A model servo needs a lid under its circuit board that also holds the lead against tugs. Sizes are in mm from the output axis and the base. The body above has a 16.7 × 8.2 outline from x = 4.1 to −12.6 and begins at 4. Its two 0.9 pegs reach down 1.2 at (3.1, 3.1) and (−11.6, −3.1). Screws of 1 mm with heads 1.7 across and 0.6 high come from below at (3.1, −3.1) and (−11.6, 3.1), and no head may stand out of the base.

The board is 14.9 × 6.6, centred in that outline, with its four corners cut off by 2.1 each way to clear posts round the pegs and screws, and with its underside and components at 1.7. Three 0.6 wires side by side leave the end at x = 4.1, 30° downward, centred 0.5 above the base. A tongue of the body comes down on them, 1.95 wide at the base, widening 5° a side upward and 20° a side inward. We make 200,000 a year.

The cap is a moulded nylon tray with 0.6 mm walls and floor, which leaves 1.1 mm under the board for its components.

The lead's slot follows the tongue: 2 mm wide at its foot, 5° a side, and dovetailed so that a pull on the lead cannot bend the tongue outward. Its foot is a ramp at 30°. Tongue and ramp stand 0.45 mm apart, so they squeeze the 0.6 mm wires by 0.15 mm. The 5° also lets the two mould halves shut against each other along the slot without rubbing.

The screw heads lie in open corner notches 0.7 mm high, which hides them by 0.1 mm, with 0.6 mm of plastic carried over each notch. The peg holes are 0.95 mm and run 3.3 mm deep, more than the pegs need, because they also core the posts. Two pairs of ledges end 0.15 mm under the board and back it up if it is pushed down.

The part in build123d (millimetres):

```python
"""Bottom cap."""

import math
from build123d import *

LENGTH = 16.7
WIDTH = 8.2
CORNER_R = 0.8
CAP_H = 4
BODY_H = 6.5
BASE_EDGE_R = 0.6
SEAM = 0.1  # chamfer on each side of a seam
WALL = 0.6
DRAFT = 0.5
INSIDE_R = 0.2  # between walls and floors
LEAD_IN = 0.3  # by which the slot's cut runs on inside the wall
SMALL_LEAD_IN = 0.15  # at the mouths of the pegs' holes
PLAY = 0.05  # of the pegs in their holes, on the diameter
LEAD_END = WIDTH / 2
MOTOR_END = LEAD_END - LENGTH
MIDDLE = LEAD_END - LENGTH / 2
POST_INSET = 1
POST_R = 1.1
POST_Y = WIDTH / 2 - POST_INSET
SCREW_POSTS = [(LEAD_END - POST_INSET, -POST_Y), (MOTOR_END + POST_INSET, POST_Y)]
PEG_POSTS = [(x, -y) for x, y in SCREW_POSTS]
PEG_D = 0.9
NOTCH_R, NOTCH_H = 1, 0.7  # room for a screw head in the cap's corner
CASE_SCREW_CLEAR = 1.1
DECK_DROP = 0.4  # the deck lies under the upper seam, flush with the motor's face
COVER_Z = CAP_H + BODY_H
DECK_Z = COVER_Z - DECK_DROP
MOTOR_L = 8
MOTOR_Z = DECK_Z  # front face
BOARD_T = 0.4
BOARD_TOP_Z = MOTOR_Z - MOTOR_L
BOARD_Z = BOARD_TOP_Z - BOARD_T
LEDGE_X, LEDGE_W, LEDGE_Y, LEDGE_GAP = (-8.5, 0), 0.7, 2.9, 0.15  # ribs in the cap that back up the board
WIRE_D = 0.6
EXIT_ANGLE = 30  # downward, between the cap's ramp and the body's tongue
EXIT_Z = 0.5  # the wires' centre at the end face
SLOT_W, SLOT_DRAFT = 2, 5  # the tongue is a wedge: it enters with 0.3 to spare on each side, and leads the pegs in
DOVETAIL = 20  # the slot widens inward, so that the lead can't bend the tongue out
PINCH = 0.15  # by which tongue and ramp squeeze the insulation
DOWN = (Align.CENTER, Align.CENTER, Align.MAX)


def level(z):
    return Plane.XY.offset(z)


def case_outline(z):
    with BuildSketch(level(z)) as outline:
        with Locations((MIDDLE, 0)):
            RectangleRounded(LENGTH, WIDTH, CORNER_R)
    return outline.sketch


def room_outline(z, posts, post_r, play=0.0, corner_r=WALL / 2):
    """The inside of the walls, less the corner posts."""
    with BuildSketch(level(z)) as outline:
        with Locations((MIDDLE, 0)):
            Rectangle(LENGTH - 2 * (WALL + play), WIDTH - 2 * (WALL + play))
        with Locations(*posts):
            Circle(post_r + play, mode=Mode.SUBTRACT)
        fillet(outline.vertices(), corner_r)
    return outline.sketch


def notch_outline(z, grow=0.0):
    """The two corners of the cap in which the screw heads lie."""
    with BuildSketch(level(z)) as outline:
        for x, y in SCREW_POSTS:
            with Locations((x - math.copysign(NOTCH_R, y), y + math.copysign(NOTCH_R, y))):
                RectangleRounded(4 * NOTCH_R + 2 * grow, 4 * NOTCH_R + 2 * grow, NOTCH_R + grow)
    return outline.sketch


def exit_z(x, side=0):
    """Height of the wires' centre (0), the tongue (1) or the ramp (-1) where the lead leaves the case."""
    slope = math.radians(EXIT_ANGLE)
    return EXIT_Z + (LEAD_END - x) * math.tan(slope) + side * (WIRE_D - PINCH) / 2 / math.cos(slope)


def slot_outline(z, play=0.0):
    """The lead's slot as seen from above: a dovetail."""
    half, flare = (SLOT_W - play) / 2, WALL * math.tan(math.radians(DOVETAIL))
    side = [(LEAD_END + WALL, half - flare), (LEAD_END - 2 * WALL, half + 2 * flare)]
    with BuildSketch(level(z)) as outline:
        Polygon(*side, *[(x, -y) for x, y in reversed(side)], align=None)
    return outline.sketch


def cap_skin():
    with BuildPart() as skin:
        extrude(case_outline(CAP_H), amount=-CAP_H)
        draft(skin.faces().sort_by(Axis.Z)[1:-1], level(CAP_H), -DRAFT)
        fillet(skin.edges().group_by(Axis.Z)[0], BASE_EDGE_R)
        chamfer(skin.edges().group_by(Axis.Z)[-1], SEAM)
        extrude(notch_outline(0), amount=NOTCH_H, mode=Mode.SUBTRACT)
    return skin.part


with BuildPart() as room:
    extrude(room_outline(CAP_H, SCREW_POSTS + PEG_POSTS, POST_R), amount=WALL - CAP_H)
    draft(room.faces().sort_by(Axis.Z)[1:-1], level(CAP_H), -DRAFT)
    fillet(room.edges().group_by(Axis.Z)[0], INSIDE_R)
    # Bosses over the screw heads
    extrude(notch_outline(0, WALL), amount=NOTCH_H + WALL, mode=Mode.SUBTRACT)
    # Ledges for the board
    with BuildSketch():
        with Locations(*[(x, side * WIDTH / 2) for x in LEDGE_X for side in (-1, 1)]):
            Rectangle(LEDGE_W, WIDTH - 2 * LEDGE_Y)
    extrude(amount=BOARD_Z - LEDGE_GAP, mode=Mode.SUBTRACT)
# Slot for the lead, with a ramp at its foot
with BuildPart() as slot:
    with BuildSketch(Plane.XZ):
        inner, outer = LEAD_END - WALL - LEAD_IN, LEAD_END + WALL
        Polygon((inner, exit_z(inner, -1)), (outer, exit_z(outer, -1)), (outer, CAP_H + WALL), (inner, CAP_H + WALL), align=None)
    extrude(amount=SLOT_W, both=True)
    extrude(slot_outline(0), amount=CAP_H + WALL, taper=-SLOT_DRAFT, mode=Mode.INTERSECT)
with BuildPart() as cap:
    add(cap_skin())
    add(room.part, mode=Mode.SUBTRACT)
    add(slot.part, mode=Mode.SUBTRACT)
    # Screw holes, and the pegs' holes, which core their posts
    with Locations(level(CAP_H)):
        with Locations(*SCREW_POSTS):
            Hole(CASE_SCREW_CLEAR / 2, CAP_H)
        with Locations(*PEG_POSTS):
            Cylinder((PEG_D + PLAY) / 2, CAP_H - NOTCH_H, align=DOWN, mode=Mode.SUBTRACT)
            Cone((PEG_D + PLAY) / 2, (PEG_D + PLAY) / 2 + SMALL_LEAD_IN, SMALL_LEAD_IN, align=DOWN, mode=Mode.SUBTRACT)

result = cap.part
```
